Every lead to a video monitor plugs in here, and this part takes their push and pull. Positions are (u, z) in mm: u to the right of centre seen from behind, z above the shelf.

- BNC, 12.7 bush with 12 flat: z 93, u −66, −46; z 69, u −66 to 34 by 20, 82, 102; z 45, u −66, −46, −26, 14.
- Phono, 8.3: z 93, u −26, −6, 60, 82; (50, 69), (64, 69), (−6, 45).
- Mini-DIN, 12 barrel: (14, 93), (36, 93), (104, 45). DC, 8: (84, 45). D-sub 9: (52, 45).
- C14 inlet (−100, 80), M3 screws 40 apart vertically. M6 earth pins (−110, 42), (−91, 42); M4 earth studs (−127, 70), (−127, 46).
- Socket board: 12 ahead of this part's back face, socket shoulders 11 off it; M3 at (−56, 57), (−56, 110), (24, 57), (24, 110), (116, 57), (104, 110).
- Rear cover, M4: (±133, 30), (±133, 122). Power shield, M4: (−119, 116).
- Tray floor z 9: M4 from below at u 0, ±100, 12 ahead of the back face.

It must earth the pins. 4,000 yearly.

The socket shoulders stand 11 mm off a board that is 12 mm from the back face, which leaves exactly 1 mm for the panel. I use galvanised steel, punched on a turret and bent once. Zinc conducts, so earth pins and studs make contact without masking.

The upright is 280 wide and reaches z = 136, above the highest screws. A foot turned 20 mm forward sits on the tray, with clinch nuts for the three screws from below.

The BNC holes are D-shaped, 12.9 mm with a 12.2 mm flat, so a socket can't turn when its nut or a plug is twisted. Phono, mini-DIN and DC holes are only 0.3 mm larger than their barrels. The panel then takes a sideways pull on a lead before the solder joints do. Round holes take clinch standoffs for the board and clinch nuts for the inlet and the rear cover.

The part in FreeCAD (millimetres):

```python
"""Connector panel. x = -u, y runs back from the front of the monitor, so the panel's back face is at y = 372, and z is up from the shelf."""

import math

import FreeCAD as App
import Part
from FreeCAD import Vector

depth = 372
sheet = 1
m4_clear = 4.5
clinch_d, small_clinch_d, stud_d = 5.4, 4.2, 4  # holes for M4 and M3 self-clinching nuts and M4 studs
tray_z = 8
floor_z = tray_z + sheet
arm_screw = (119, 116)
panel_y = depth
panel_u = 140
panel_top = 136
panel_foot = 20
panel_screws = [(x, panel_y - 12) for x in (-100, 0, 100)]
rear_screws = [(s * 133, z) for s in (-1, 1) for z in (30, 122)]
row, col = (93, 69, 45), [-66 + 20 * i for i in range(6)]
bncs = [(u, row[0]) for u in col[:2]] + [(u, row[1]) for u in (*col, 82, 102)] + [(col[i], row[2]) for i in (0, 1, 2, 4)]
phonos = [(u, row[0]) for u in (*col[2:4], 60, 82)] + [(50, row[1]), (64, row[1]), (col[3], row[2])]
dins, dsub_at, dc_at = [(col[4], row[0]), (36, row[0]), (104, row[2])], (52, row[2]), (84, row[2])
phono_d = 8.3
din_d = 9.5
dc_d = 8
dsub_pitch = 25
bnc_thread = 12.7
bnc_flat = 12
socket_play = 0.3
jack_posts = [(dsub_at[0] + s * dsub_pitch / 2, dsub_at[1]) for s in (-1, 1)]
inlet_at, inlet_cut, inlet_pitch = (-100, 80), (20, 27.5), 40  # IEC 60320 C14
inlet_screws = [(inlet_at[0], inlet_at[1] + s * inlet_pitch / 2) for s in (-1, 1)]
earth_posts, panel_studs = [(-110, 42), (-91, 42)], [(-127, 70), (-127, 46)]
standoff_d = 4.2
input_screws = [(-56, 57), (-56, 110), (24, 57), (24, 110), (116, 57), (104, 110)]
BACK = Vector(0, 1, 0)
LEFT = Vector(-1, 0, 0)
UP = Vector(0, 0, 1)


def rear(y):
    """The upright plane at y, seen from behind."""
    return App.Placement(Vector(0, y, 0), App.Rotation(LEFT, UP, BACK, "ZXY"))


def flatted(d, flat, t=sheet):
    """A round plug of thickness t with a flat on top."""
    r, v = d / 2, flat - d / 2
    w = math.sqrt(r**2 - v**2)
    start, end = Vector(-w, v, 0), Vector(w, v, 0)
    arc = Part.Arc(start, Vector(0, -r, 0), end).toShape()
    return Part.Face(Part.Wire([arc, Part.makeLine(end, start)])).extrude(Vector(0, 0, t))


def edge_at(shape, point):
    """The edge whose middle is nearest to point."""
    return min(shape.Edges, key=lambda e: e.CenterOfMass.distanceToPoint(point))


din_barrel, bnc_hole = din_d + 2.5, (bnc_thread + 0.2, bnc_flat + 0.2)
panel_holes = [(phonos, phono_d + socket_play), (dins, din_barrel + socket_play), ([dc_at], dc_d + socket_play), (jack_posts, 3.1), (earth_posts, 6.4), (panel_studs, stud_d),
               (input_screws, standoff_d), (rear_screws, clinch_d), (inlet_screws, small_clinch_d), ([(-arm_screw[0], arm_screw[1])], m4_clear)]
panel_windows = [(inlet_at, inlet_cut), (dsub_at, (19, 11))]

# folded sheet: upright wall with a foot turned inwards
profile = [
    (panel_y, panel_top),
    (panel_y, floor_z),
    (panel_y - panel_foot, floor_z),
    (panel_y - panel_foot, floor_z + sheet),
    (panel_y - sheet, floor_z + sheet),
    (panel_y - sheet, panel_top),
]
outline = Part.makePolygon([Vector(-panel_u, y, z) for y, z in profile + profile[:1]])
panel = Part.Face(outline).extrude(Vector(2 * panel_u, 0, 0))
panel = panel.makeFillet(2 * sheet, [edge_at(panel, Vector(0, panel_y, floor_z))])
panel = panel.makeFillet(sheet, [edge_at(panel, Vector(0, panel_y - sheet, floor_z + sheet))])

# screws in the foot
for x, y in panel_screws:
    panel = panel.cut(Part.makeCylinder(clinch_d / 2, sheet, Vector(x, y, floor_z)))

# sockets, screws and windows in the wall
cutters = []
for points, d in panel_holes:
    cutters += [Part.makeCylinder(d / 2, sheet, Vector(u, v, 0)) for u, v in points]

bnc_plug = flatted(*bnc_hole)
cutters += [bnc_plug.translated(Vector(u, v, 0)) for u, v in bncs]

for (u, v), (width, height) in panel_windows:
    window = Part.makeBox(width, height, sheet, Vector(u - width / 2, v - height / 2, 0))
    corners = [e for e in window.Edges if abs(e.Vertexes[0].Z - e.Vertexes[1].Z) > sheet / 2]
    cutters.append(window.makeFillet(1, corners))

openings = Part.makeCompound(cutters)
openings.Placement = rear(panel_y - sheet)
panel = panel.cut(openings)

result = panel
Part.show(result)
```
